Five motor drivers on a circuit board need moving air. Your piece hangs a 40 x 40 x 10 mm fan beside them, under the machine's floor.

Take the fan's axis as datum; it lies level. The floor's underside is 25 mm above it, and the bench 44 mm below. The floor has two M3 clearance holes, 44 mm apart across the fan, in a plane 4 mm behind the fan's mounting face. The fan's own holes are on a 32 mm square. Behind the mounting face the board begins at 13 mm, and the drivers with their heat sinks lie between 12 mm below the axis and 13 above.

The fan weighs 17 g. The air here is warmed by electronics. Screws go in from the floor's upper side and from the fan's front; there is no room for a spanner behind. Ten a year.

With 17 g to carry, strength decides nothing; the screws do. There is no reach for nuts, so all six screws go into melted-in inserts.

Those need depth. The holes are 7 mm deep, so the plate is 8 thick, which still leaves 5 mm of air before the board. The same 8 mm gives the two hanging screws, which enter from the top edge at mid-thickness, 2 mm of plastic on each side of their inserts.

The plate is 44 square, and widens to 54 at the top to surround the hanging screws. A round opening of 37.4 mm lets the fan blow straight through onto the heat sinks.

I print it in PETG, which stands the warm air better than PLA. It lies flat with the fan's side up, and needs no support.

The model, in CadQuery:

```python
"""Cooler bracket."""

import cadquery as cq

M3_HOLE = 3.4
INSERT_D, INSERT_L = 4, 4  # M3 heat-set insert
SHEET = 6
FLOOR_Z = 75
UNDER_FLOOR = FLOOR_Z - SHEET
COOLER, COOLER_HOLES, COOLER_AT, COOLER_T, COOLER_PITCH = 40, 32, (68, -131, 44), 8, 44  # the drivers' fan and its bracket


def insert_hole(points, depth=7):
    """Seat of an M3 heat-set insert from the workplane down, with room for the screw's tip."""
    return points.cboreHole(M3_HOLE, INSERT_D, INSERT_L, depth)


def make_cooler_bracket():
    """About the fan's axis, on the face that carries it; y is up."""
    top, half = UNDER_FLOOR - COOLER_AT[2], COOLER / 2 + 2
    flange = cq.Workplane("XY").center(0, top - 9 / 2).rect(COOLER_PITCH + 10, 9).extrude(-COOLER_T)
    bracket = (
        cq.Workplane("XY")
        .rect(2 * half, 2 * half)
        .extrude(-COOLER_T)
        .union(flange)
        .edges("|Z")
        .fillet(2)
        .copyWorkplane(cq.Workplane("XY"))
        .circle(COOLER / 2 - 1.3)
        .cutBlind(-COOLER_T)
    )
    bracket = insert_hole(
        bracket.copyWorkplane(cq.Workplane("XY")).rarray(COOLER_HOLES, COOLER_HOLES, 2, 2)
    )
    return insert_hole(
        bracket.copyWorkplane(cq.Workplane("ZX", origin=(0, top, -COOLER_T / 2)))
        .pushPoints([(0, s * COOLER_PITCH / 2) for s in (-1, 1)])
    )


result = make_cooler_bracket()
```
